- Lower member of a glazed, side-hung sash 692 mm wide and 45 mm thick; it carries the pane and passes the sash's weight to a hinge.
- Datum: mid-length, weather face, bottom edge.
- Stiles: 52 mm wide, each with an open slot 15 mm wide, starting 15 mm back and 45 mm high. Behind the slot, each stile reaches 67 mm in from the sash's edge.
- Pane: 5.8 kg, lower edge at 55 mm, back face 28 mm back plus 2 mm of sealant; sight line at 70 mm.
- Hinge leaf: 200 x 14 x 2.5 mm, flush in the bottom edge from 146 to 346 mm along, centred 22.5 mm back; three 4 x 25 mm screws at 164, 244 and 314 mm along.
- Stay plate: room face, screws at 23 mm height, 22 mm either side of middle.
- Grid bar: nailed at mid-length, 44 mm up.
- Sash weight 120 N. Rain runs down the face and must drip off the front. 600 a year.

The stiles' slots and the hinge leaf compete for the same corner, and that decides the rail's ends.

- **Tenons:** 14.8 mm thick, about a third of the sash, with 0.1 mm for glue on each side. They stop at 45 mm height, and stepped shoulders close against the stiles in front and behind.
- **Leaf seat:** 15 mm wide and 2.5 mm deep. It runs out through the tenon's end, so the leaf reaches into the stile's slot and the hinge pivots close to the sash's edge.
- **Glass rebate:** 30 mm deep, leaving a lip 15 mm thick and 18 mm high behind the pane.
- **Drip groove:** 6 x 5 mm, 5 mm behind the weather face, along the 588 mm between the stiles.
- **Pilots:** for leaf, stay plate and grid nail.

The rail is pine, crosscut from planed stock and routed in four settings. Every cut opens to a side, so none needs hand finishing.

The model, in CadQuery:

```python
"""Bottom rail."""

import cadquery as cq

WIDTH = 800
JAMB_FACE, SILL_FACE = 50, 43
EASE = 3  # radius of the planed edges
STOP = 15  # height of the stop that the sash shuts on
DRIP_W, DRIP_D, DRIP_Y = 6, 5, 8  # drip grooves under sill and sash
GAP, SILL_GAP = 4, 10
SASH_T, SASH_FACE = 45, 52
LIP_W = 18  # the lip behind the pane
LIP_T = 15
TENON_W, TENON_T, GLUE = 45, 15, 0.1  # bridle joints and their glue line
BAR_LAP = 16
HINGE_PILOT = (2.8, 24)
PILOT = (2.5, 28)
PIN_PILOT = 1.6
LEAF_L, LEAF_W, LEAF_T = 200, 14, 2.5  # the hinge's leaf on the sash
LEAF_SCREWS = (25, 95, 175)
SEAT_PLAY = 0.2
ARM_T = 6
PEG_SEAT = 17
STAY_SCREWS = 44
JAMB_W = JAMB_FACE + STOP  # also the sill's height
SASH_STOCK = SASH_FACE + LIP_W
SASH_W = WIDTH - 2 * (JAMB_FACE + GAP)
GLASS_REBATE = SASH_T - LIP_T
CHEEK = GLASS_REBATE - TENON_T
BACK_CHEEK_L = SASH_STOCK - EASE
LIGHT_W = SASH_W - 2 * SASH_FACE
HINGE_X, HINGE_Y = (SASH_W - LEAF_W) / 2, SASH_T / 2  # the pivot, when shut
LEAF_SEAT = (LEAF_L + TENON_T + 2 * SEAT_PLAY, TENON_T)  # it runs out at the tenon's end
LEAF_AT = (LEAF_L - LEAF_W - TENON_T) / 2
ARM_Z = JAMB_W + PEG_SEAT + ARM_T / 2
STAY_DROP = 9  # the stay plate's screws, under the arm
STAY_UP = ARM_Z - STAY_DROP - SILL_FACE - SILL_GAP


def both(spacing, middle=0):
    return [middle - spacing / 2, middle + spacing / 2]


def from_pivot(*reaches):
    """Points on the hinge's line."""
    return [(HINGE_X - reach, HINGE_Y) for reach in reaches]


UPRIGHT_HOLES = [(0, SASH_FACE - BAR_LAP / 2)]  # pilots that set the grid's place
STAY_HOLES = [(x, STAY_UP) for x in both(STAY_SCREWS)]
ALONG = (True, False, False)


def drill(plane, holes, diameter, depth):
    return plane.pushPoints(holes).circle(diameter / 2).extrude(depth)


def blocks(spacing, y, z, length, depth, height):
    """A block at each end of the rail."""
    return (
        cq.Workplane("XY", origin=(0, y, z))
        .pushPoints([(x, 0) for x in both(spacing)])
        .box(length, depth, height, centered=ALONG)
    )


wood = (
    cq.Workplane("XY")
    .box(SASH_W, SASH_T, SASH_STOCK, centered=ALONG)
    .edges("|X")
    .fillet(EASE)
    .cut(
        cq.Workplane("XY", origin=(0, 0, SASH_FACE))
        .box(SASH_W, GLASS_REBATE, LIP_W, centered=ALONG)
    )
    .edges(cq.selectors.NearestToPointSelector((0, 0, SASH_FACE)))
    .fillet(EASE)
)

wood = (
    wood
    # front cheeks
    .cut(blocks(SASH_W - SASH_FACE, 0, 0, SASH_FACE, CHEEK + GLUE, SASH_FACE))
    # inner shoulders
    .cut(blocks(SASH_W - SASH_FACE, 0, TENON_W, SASH_FACE, GLASS_REBATE, SASH_FACE))
    # back cheeks, past the stiles' lips
    .cut(blocks(SASH_W - BACK_CHEEK_L, GLASS_REBATE - GLUE, 0, BACK_CHEEK_L, SASH_T, SASH_STOCK))
)

# seat of the hinge's leaf
wood = wood.cut(
    cq.Workplane("XY").pushPoints(from_pivot(LEAF_AT)).slot2D(*LEAF_SEAT).extrude(LEAF_T)
)
wood = wood.cut(
    drill(cq.Workplane("XY", origin=(0, 0, LEAF_T)), from_pivot(*LEAF_SCREWS), *HINGE_PILOT)
)
wood = wood.cut(drill(cq.Workplane("XZ"), UPRIGHT_HOLES, PIN_PILOT, -CHEEK))

wood = wood.cut(
    cq.Workplane("XY", origin=(0, DRIP_Y, 0))
    .box(LIGHT_W, DRIP_W, DRIP_D, centered=(True, True, False))
)
wood = wood.cut(drill(cq.Workplane("XZ", origin=(0, SASH_T, 0)), STAY_HOLES, *PILOT))

result = wood
```
